A battery strap, 15 mm wide and up to 2 mm thick, has to be anchored at each side of a quadcopter's 2 mm thick lid. The anchor stands on the lid over two 2.2 mm holes 25 mm apart, which can be reached from below, and the strap passes under it and pulls straight up with 20 N. It is used in the dry, must add very little mass, and 600 are needed each year.

An arch over the two holes leaves the strap free between them: 19 mm between the feet and 3.5 mm under the crown. The arch is 6 mm high, with a crown 3 mm wide and 2.5 mm thick.

Treated as a simple beam over its 20 mm opening, the crown sees 20 × 20 / 4 = 100 N mm. Divided by 3 × 2.5² / 6 = 3.1 mm³, that is 32 MPa, which PETG carries along its layers but not safely across them. So the bar is printed upside down on its flat top, and the layers run along the arch.

Thread-forming 2 x 6 screws come up through the lid and bite 4 mm into 1.7 mm pilots, 4.5 mm deep. Round feet 6 mm across, tapering upward, give the pilots a wall that the 3 mm bar alone lacks.

The model, in build123d:

```python
"""Strap bar. An arch on the top plate; the battery strap passes under it."""

from build123d import *

EAR_FRONT = 7.5
EAR_REAR = -17.5
BAR_W, BAR_H, BAR_T, BAR_R, BAR_OVERHANG = 3, 6, 2.5, 4.5, 2.75
FOOT_D, FOOT_H, FOOT_TAPER = 6, 1.8, 3
BAR_PILOT = 1.7
BAR_PILOT_DEPTH = 4.5
BAR_PITCH = EAR_FRONT - EAR_REAR
UP = (Align.CENTER, Align.CENTER, Align.MIN)


def rounded(corners):
    """A face through corners (x, y, radius)."""
    with BuildSketch() as shape:
        with BuildLine():
            Polyline([c[:2] for c in corners], close=True)
        make_face()
        for x, y, r in corners:
            if r:
                fillet(shape.vertices().sort_by_distance((x, y, 0))[0], r)
    return shape.sketch


def mirrored(half):
    """Both halves of an outline that is symmetric about x = 0."""
    return half + [(-x, y, r) for x, y, r in reversed(half) if x]


half, span = BAR_PITCH / 2 + BAR_OVERHANG, BAR_PITCH / 2 - FOOT_D / 2 + 0.5
arch = rounded(mirrored([(0, BAR_H - BAR_T, 0), (span, BAR_H - BAR_T, 1), (span, 0, 0), (half, 0, 0), (half, BAR_H, BAR_R), (0, BAR_H, 0)]))
with BuildPart() as part:
    extrude(Plane.YZ * arch, BAR_W / 2, both=True)
    with GridLocations(0, BAR_PITCH, 1, 2):
        Cylinder(FOOT_D / 2, FOOT_H, align=UP)
        with Locations((0, 0, FOOT_H)):
            Cone(FOOT_D / 2, BAR_W / 2 - 0.2, FOOT_TAPER, align=UP)
        Cylinder(BAR_PILOT / 2, BAR_PILOT_DEPTH, align=UP, mode=Mode.SUBTRACT)  # screwed from below

result = part.part
```
